Laboratory staff open and close two culture stations for every run, with gloves on and no tools. They need a nut for the M4 stainless studs that hold the removable plates.

1. Four studs stand 10.5 mm above their seat and hold down two sealing plates. Each nut must pull 100 N by finger force.
2. Beside these studs, the edge of a moving plate comes within 8.5 mm of the stud's axis.
3. The other four studs stand 9.2 mm above their seat. They hold two plates of about 0.1 kg each, which move round a circle of 2.5 mm radius at up to 2,000 rpm, so low mass counts.
4. The thread must stand daily use in humid air.
5. One part for all eight places; 800 a year.

The moving edge limits the diameter. At 14 mm the nut keeps 1.5 mm away from it and is still large enough for gloved fingers. Pulling 100 N on M4 takes about 0.2 x 4 x 100 = 80 N mm, which is 11 N at the rim. A knurl gives the grip for that.

I make it 11 mm tall, so the thread uses the full length of either stud, 9.2 or 10.5 mm. Long engagement spreads the wear of daily use, and the taller stud ends just inside the nut, where it can't catch a glove.

Turned from 6061 bar and tapped right through, it weighs under 5 g, which suits the four that ride on the orbiting plate. Anodising protects the surface. The top edge has a large chamfer and the bottom a small one. It has no locking feature, so whether it stays tight on the moving plate has to be tested.

CAD program (CadQuery, mm):

```python
"""Clamp nut."""

import cadquery as cq

THUMB_NUT = (14, 11)

r, h = THUMB_NUT[0] / 2, THUMB_NUT[1]

result = (
    cq.Workplane("XZ")
    .polyline([(0, 0), (r - 0.5, 0), (r, 0.5), (r, h - 2), (r - 1.5, h), (0, h)])  # the rim is to be knurled; the knurl is left undrawn
    .close()
    .revolve(360, (0, 0), (0, 1))
    .faces(">Z")
    .workplane(origin=(0, 0, h))
    .hole(4)
)
```
